Bronze strips, 16 mm wide and 0.5 mm thick, steady the soles of our walking legs lengthwise. There are four strips, and each is held at both ends, so we need eight of these a year: the piece that presses a strip's end onto the aluminium part below it.

Take the middle of the held area as datum. The strip has two 4.5 mm holes on its centreline, 7 mm either side of the datum, and ends 13 mm beyond it. M4 threads lie below, in line with the holes. The foot's beam runs alongside, 15 mm from the strip's centreline. A strip pulls with up to 180 N. Pushed, its free 142 mm bow out at about 36 N, and the foot's load cells must take the rest; the grip should still hold 180 N either way. The strip also flexes a little up and down at every step, so it should be gripped evenly right up to where it comes free.

A screw head alone would pinch the strip round its hole, and the strip would flex and crack there. A stiff plate spreads the grip. It is laser cut from 5 mm 6061-T6, ten times as thick as the strip.

At 18 mm it is wider than the strip by 1 mm on each side, so both edges are held, and it stays 6 mm off the beam. At 26 mm it reaches from the strip's end to 13 mm on the other side of the datum, 6 mm past the screw's centre, where the strip comes free along a nearly straight edge. The corners are rounded to 2 mm.

Two 4.5 mm holes, 14 mm apart, pass M4 screws. With about 2 kN from each, friction at 0.15 holds 600 N on one face alone, against 180 N. The plate is symmetrical, so it fits any end either way up.

The part in FreeCAD (millimetres):

```python
"""Leaf clamp."""

import FreeCAD as App
import Part
from FreeCAD import Vector

CLEAR = {3: 3.4, 4: 4.5, 5: 5.5}
CLAMP_W, CLAMP_L, CLAMP_T, CLAMP_PITCH = 18, 26, 5, 14

CLAMP_HOLES = [(0, -CLAMP_PITCH / 2), (0, CLAMP_PITCH / 2)]


def rounded(w, h, r, thickness):
    plate = Part.makeBox(w, h, thickness, Vector(-w / 2, -h / 2, 0))
    corners = [e for e in plate.Edges if e.BoundBox.ZLength > thickness / 2]
    return plate.makeFillet(r, corners)


part = rounded(CLAMP_W, CLAMP_L, 2, CLAMP_T)
for x, y in CLAMP_HOLES:
    part = part.cut(Part.makeCylinder(CLEAR[4] / 2, CLAMP_T + 2, Vector(x, y, -1)))

result = part
Part.show(result)
```
